- One of a pair of pads that lift a plastic sensor holder off a robot's chassis, so that a flat cable can pass beneath.
- Datum: the midpoint between the holder's two M3 screws, which sit 10 mm to either side.
- The holder's foot is flat from 4.5 mm behind the screws to 4 mm ahead of them, and reaches 14 mm to either side.
- Cable: ten wires side by side, each 1.35 mm thick, 13.5 mm wide in all, running along the middle.
- Each screw is tightened to 0.08 N m, which clamps with about 130 N.
- The foot is brittle and should not be bent by its screws.
- 1,200 a year.

The foot must be supported under and around its screw. Plain M3 washers, three to a stack, would do that, but they are 7 mm across: centred on the screws, they would leave a 13 mm lane for 13.5 mm of cable. This is a flat pad, 7 × 8.5 mm, which fills the foot's flat length and its width out to the edge. About 51 mm² carries the 130 N, or 2.6 MPa.

It is 1.5 mm thick, which leaves 0.15 mm over the wires. The inner edge stands 7 mm from the middle, so the pair leaves a 14 mm lane for 13.5 mm of cable. That puts the 3.2 mm screw hole off the pad's middle, by 0.5 mm across the robot and 0.25 mm along it. The left pad is the same piece turned over, so there is only one part to stock.

It is laser-cut from extruded acrylic sheet and needs no further work. Extruded sheet of this thickness is held to about ±10%, so the thinnest is 1.35 mm, just level with the wires. Cast sheet can be some 0.5 mm too thin, and the foot would then bear on the cable and be bent by its screws. The corners are rounded to 1 mm.

CAD program (CadQuery, mm):

```python
"""Holder spacer. The right pad, about its bolt; the left one is the same, turned over."""

import cadquery as cq

M3_CLEAR = 3.2
HOLDER_BEND_R = 3
HOLDER_HALF, HOLDER_REAR, HOLDER_Y, HOLDER_CORNER = 14, 96, 107.5, 1
HOLDER_BOLT_X, HOLDER_BOLT_Y = 10, 100.5
SPACER_X, SPACER_L = 7, 1.5  # the foot lies with its whole length on two pads, and the ribbon runs between them

spacer = (
    cq.Workplane("XY", origin=(SPACER_X - HOLDER_BOLT_X, HOLDER_REAR - HOLDER_BOLT_Y, 0))
    .box(HOLDER_HALF - SPACER_X, HOLDER_Y - HOLDER_BEND_R - HOLDER_REAR, SPACER_L, centered=False)
    .edges("|Z")
    .fillet(HOLDER_CORNER)
    .faces(">Z")
    .workplane(origin=(0, 0, 0))
    .hole(M3_CLEAR)
)

result = spacer
```
